The wheel of a camera car turns on this axle, which is driven from a universal joint on the steering axis. Distances run outward from that axis, in mm.
- Joint: a 13.9 mm forked ball centred at 0, with a 3 mm hardened pin 20 mm long across it. The shaft behind has a 7.5 mm neck and must bend by up to 37°.
- Bearings: two of 12 × 24 × 6, at 13 to 19 and 28 to 34. The inner rings are 15.8 mm across.
- Knuckle: 26 mm bore round the joint.
- Wheel adapter: 34 to 49, driven by a 3 mm pin at 37.5.
- Wheel: clamped from 53 outward by an M12 nut 14.4 mm high.
- Loads: 5 N m of drive; in a corner, 190 N inward and 240 N upward at the ground, 85 mm below and 29 mm out.
- Outdoors; 600 a year.

One turned piece of 42CrMo4, blackened, makes both the joint's bell and the axle, so no coupling has to fit between them.

The bell is 20 mm outside with a 14 mm bore, which leaves 3 mm of wall for the pin and 3 mm of air inside the knuckle. Its mouth stops 3.5 mm behind the pin and is chamfered; that lets the neck swing to about 37° and keeps 2 mm of metal beyond the pin hole.

A 15.4 mm shoulder seats the first bearing on its inner ring only. From there a 12 mm journal runs out to 69 mm, with the M12 thread at its end, enough to pass right through the nut.

The weakest section is at the adapter's pin hole: (190 N × 85 mm + 240 N × 8.5 mm) ÷ 98 mm³ = 186 MPa. The axle turns under this load, so the stress reverses at every turn, and the edge of the hole about doubles it, to 370 MPa. Turned 42CrMo4 bears some 400 MPa of that lastingly if it is quenched and tempered to 1000 MPa, so the bar must be bought in that state; soft bar would crack in time. The margin is small, though only corners load the axle so. Both pin holes are 2.98 mm, for a press fit, and are reamed in one jig.

The model, in build123d:

```python
"""Stub axle."""

from math import hypot
from build123d import *

BREAK = 0.4
GROUND_PRESS = 0.02
AXLE_D = 12
DRIVE_PIN_D = 3
DRIVE_PIN_SEAT = DRIVE_PIN_D - GROUND_PRESS
BELL_MOUTH = 3.5
FORK_D = 14
BELL_D = 20
KNUCKLE_OUT = 34
WHEEL_BEARING_Z = (13, 28)
EX = Vector(1, 0, 0)


def outline(points, plane=Plane.XY):
    """A closed polygon; a third number rounds that corner."""
    with BuildSketch(plane) as sketch:
        corners = [p[:2] for p in points]
        area = sum(a[0] * b[1] - a[1] * b[0] for a, b in zip(corners, corners[1:] + corners[:1]))
        Polygon(*(corners if area > 0 else corners[::-1]), align=None)
        for radius in sorted({p[2] for p in points if len(p) > 2}):
            fillet([v for v in sketch.vertices() if any(p[2:] == (radius,) and hypot(v.X - p[0], v.Y - p[1]) < 1e-4 for p in points)], radius)
    return sketch.sketch


def frame(origin, z, x=None):
    return Location(Plane(origin=origin, x_dir=x, z_dir=z))


def turned(points, mode=Mode.ADD):
    """Revolves a half section, given as (radius, z), about z."""
    revolve(outline(points, Plane.XZ), Axis.Z, mode=mode)


def holes(places, section):
    """Holes of one half section (radius, depth); each place looks out of the metal."""
    tool = Solid.revolve(outline([(0, 0), *((r, -depth) for r, depth in section)], Plane.XZ).face(), 360, Axis.Z)
    with Locations(*places):
        add(tool, mode=Mode.SUBTRACT)


def drilled(places, d, depth, lead=0):
    holes(places, [*([(d / 2 + lead, 0), (d / 2, lead)] if lead else [(d / 2, 0)]), (d / 2, depth), (0, depth)])


HEX_Z = KNUCKLE_OUT
HEX_PIN_Z = HEX_Z + 3.5
BELL_END = WHEEL_BEARING_Z[0] - 2
SOCKET_END = 7.5
STUB_END = 69

r, bell = AXLE_D / 2, BELL_D / 2
with BuildPart() as axle:
    turned([(0, SOCKET_END), (FORK_D / 2, SOCKET_END), (FORK_D / 2, 0.8 - BELL_MOUTH), (FORK_D / 2 + 0.8, -BELL_MOUTH), (bell - BREAK, -BELL_MOUTH), (bell, BREAK - BELL_MOUTH),
            (bell, BELL_END - 1), (7.7, BELL_END), (7.7, WHEEL_BEARING_Z[0]),
            (r, WHEEL_BEARING_Z[0]), (r, STUB_END - 1.2), (r - 1.2, STUB_END), (1.25, STUB_END), (0, STUB_END - 1.25)])  # M12 at the outer end
    drilled([frame((bell, 0, z), EX) for z in (0, HEX_PIN_Z)], DRIVE_PIN_SEAT, BELL_D)

result = axle.part
```
